Above the 37 °C plate chamber of a laboratory reader, a heater foil of 298 x 124 mm warms the roof, and this layer keeps that heat from escaping upward into a case that may be as cool as 15 °C. Measured from the foil's left end and its middle line, a detector bar of 14 x 96 mm stands through the layer with its centre at x = 177 mm, y = 0, and a cuvette holder stands through it from x = 219 to 263 mm and y = -51 to -1 mm; a circuit board overhangs the bar 15 mm above the foil. The foil can reach 60 °C before its cut-out opens, and 800 readers a year take one layer each.

Heat should go down into the roof, so the layer covers the whole foil, 298 x 124 mm, and is opened only where the two blocks stand through it. Each window is 2 mm larger than its block on every side, so the blocks pass through without catching.

Closed-cell foam 6 mm thick is enough. Over the 0.033 m² that remain, a bare foil 22 K above its surroundings would lose about 8 x 0.033 x 22 = 5.8 W. With foam of 0.04 W/mK the loss coefficient falls to 1 / (1/8 + 0.006/0.04) = 3.6 W/m²K, and the loss to 2.6 W. The circuit board still has 9 mm of free height below it.

The shape is flat with one outline and two windows, so a rule die cuts it in a single stroke. Corners are rounded, 3 mm outside and 2 mm in the windows. The narrowest strip, beside the cuvette holder, is 9 mm wide and does not tear in handling.

The part in FreeCAD (millimetres):

```python
"""Roof insulation. The foil's left end is at x = 120, its middle line at y = 0 and its top face at z = 0."""

import FreeCAD as App
import Part
from FreeCAD import Vector

READ_X = 297
BAR_W = 14
BAR_L = 96
ROOF_HEATER = (120, 418, -62, 62)
FOAM_T = 6
HOLDER_AT = (365, -32)
HOLDER = (-26, 18, -19, 31)


def outline(x0, x1, y0, y1, r):
    block = Part.makeBox(x1 - x0, y1 - y0, FOAM_T, Vector(x0, y0, 0))
    corners = [e for e in block.Edges if e.BoundBox.ZLength > FOAM_T / 2]
    return block.makeFillet(r, corners)


def grown(box, by):
    return box[0] - by, box[1] + by, box[2] - by, box[3] + by


sheet = outline(*ROOF_HEATER, 3)
bar = outline(*grown((-BAR_W / 2, BAR_W / 2, -BAR_L / 2, BAR_L / 2), 2), 2)
sheet = sheet.cut(bar.translated(Vector(READ_X, 0, 0)))
holder = outline(*grown(HOLDER, 2), 2)
sheet = sheet.cut(holder.translated(Vector(*HOLDER_AT, 0)))

result = sheet.removeSplitter()
Part.show(result)
```
